Design one blade of a two-blade folding propeller for a spraying drone. Seen from above, the rotor turns anticlockwise.

- Each rotor must lift 57 N in steady hover and at least 115 N at 3,840 rpm.
- Neighbouring shafts stand 824 mm apart, so tips need a safe gap.
- The blade turns on an upright steel bush, 7.8 mm across, 33 mm from the shaft. Above and below are 22 mm washers with 8.2 mm between them.
- A 14 × 2.5 mm O-ring under the upper washer, squeezed by about a fifth, keeps a folded blade from flapping.
- Farm chemicals, sun, grit, knocks in transport. Dealers replace blades often, so they must be cheap.
- 12,000 a year of this hand.

Cheap, frequent replacement rules out laid-up carbon. I mould the blade in 30 % glass-filled nylon, gated at the eye and parted along its camber.

The tip lies 348 mm from the pivot, so 381 mm from the shaft, which leaves 62 mm between neighbouring tips. The chord is widest, 62 mm in plan, at 85 mm out. Twist falls from 20° to 6.6°, for an advance of about 284 mm a turn over the outer half. With 6 % camber I expect 137 N a rotor at full speed; a thrust stand must confirm it.

The blade weighs about 60 g with its centre 168 mm from the shaft, so it pulls 0.06 × 0.168 × 402² = 1.6 kN. The neck is an ellipse of 21 × 6 mm, about 100 mm², and sees 16 MPa from that. Lift bends it too, until the blade cones upward, so the neck needs a spin test.

The eye is 25 mm across and 8 mm thick. Ring grooves 1.8 mm deep core both faces, and the upper one seats the O-ring.

CAD program (build123d, mm):

```python
"""Blade CCW."""

from functools import cache
from math import radians, sqrt, tan
from build123d import *

EYE_D = 25
EYE_T = 8
BUSH_D = 8
O_RING_BORE = 14
O_RING_CORD = 2.5
GROOVE = 1.8
GROOVE_R = (O_RING_BORE + O_RING_CORD) / 2
BLADE_CAMBER = 0.06  # of the chord: about 64 N a rotor at 2,630 rpm and 137 N at 3,840
BLADE = [(6, 10, -10, 0, 6, 0), (15, 10.5, -10.5, 1, 6, 0), (27, 12, -14.5, 9, 5.6, 0), (43, 15.5, -24.5, 17, 5, 0), (62, 19, -36, 20, 4.6, 0), (85, 21, -41, 19.5, 4.4, 0),
         (115, 21, -39, 16.5, 4.2, 0), (155, 19.5, -35, 13.5, 3.8, 0.3), (200, 17, -30, 11, 3.4, 0.8), (245, 14.5, -25.5, 9.3, 2.9, 1.4), (285, 11.5, -21.5, 8.1, 2.5, 2),
         (315, 8, -18.5, 7.3, 2.1, 2.5), (336, 3, -16.5, 6.9, 1.7, 2.8), (348, -4, -15, 6.6, 1.4, 3)]
Z = Vector(0, 0, 1)
ADD = Mode.ADD
CUT = Mode.SUBTRACT


def lean(height, degrees):
    return height * tan(radians(degrees))


def station(x):
    return Plane.YZ.offset(x)


def polygon(points, plane=Plane.XY, corner=0):
    area = sum(a[0] * b[1] - a[1] * b[0] for a, b in zip(points, points[1:] + points[:1]))
    with BuildSketch(plane) as sketch:
        Polygon(*(points if area > 0 else points[::-1]), align=None)
        if corner:
            fillet(sketch.vertices(), corner)
    return sketch.sketch


def boss(at, way, d, length, draft=0, mode=ADD):
    """A round that starts d across and narrows along its way."""
    plane = Plane(origin=at, z_dir=way)
    add(Solid.make_cone(d / 2, d / 2 - lean(length, draft), length, plane) if draft else Solid.make_cylinder(d / 2, length, plane), mode=mode)


def bore(at, way, d, length, draft=0):
    boss(at, way, d, length, draft, CUT)


def turned(profile, mode=ADD):
    """Revolves (radius, z) points about z."""
    revolve(polygon(profile, Plane.XZ), Axis.Z, mode=mode)


def blade_line(row, u):
    """The point of a blade section's camber line at u of its chord, as (y, z)."""
    x, front, back, pitch, _, rise = row
    y = front + (back - front) * u
    return y, rise + lean(y, pitch) + 4 * BLADE_CAMBER * min(max(x - 15, 0) / 77, 1) * (front - back) * u * (1 - u)


def blade_section(row):
    def skin(u, side):
        y, z = blade_line(row, u)
        full = max(0, 1 - (row[0] - 6) / 45)  # the neck is an ellipse, which thins to an aerofoil
        shape = full * 2 * sqrt(u * (1 - u)) + (1 - full) * 2.6 * sqrt(u) * (1 - u)
        return y, z + side * (0.4 + (row[4] / 2 - 0.4) * shape)

    shares = (0, 0.03, 0.1, 0.22, 0.38, 0.55, 0.72, 0.88, 1)
    with BuildSketch(station(row[0])) as section:
        with BuildLine():
            for side in (-1, 1):
                add(Edge.make_spline([Vector(skin(u, side)) for u in shares], parameters=list(range(len(shares)))))
            for u in (0, 1):
                Line(skin(u, -1), skin(u, 1))
        make_face()
    return section.sketch


@cache
def make_blade_ccw():
    half = EYE_T / 2
    with BuildPart() as blade:
        loft([blade_section(row) for row in BLADE])
        turned([(0, -half), (EYE_D / 2 - 0.1, -half), (EYE_D / 2, 0), (EYE_D / 2 - 0.1, half), (0, half)])
        bore((0, 0, -half), Z, BUSH_D, EYE_T)
        for side in (-1, 1):  # grooves that core the eye; the upper one takes the O-ring
            turned([(GROOVE_R + way * wide, side * z) for way, wide, z in ((-1, 1.55, half), (1, 1.55, half), (1, 1.35, half - GROOVE), (-1, 1.35, half - GROOVE))], CUT)
    return blade.part


result = make_blade_ccw()
```
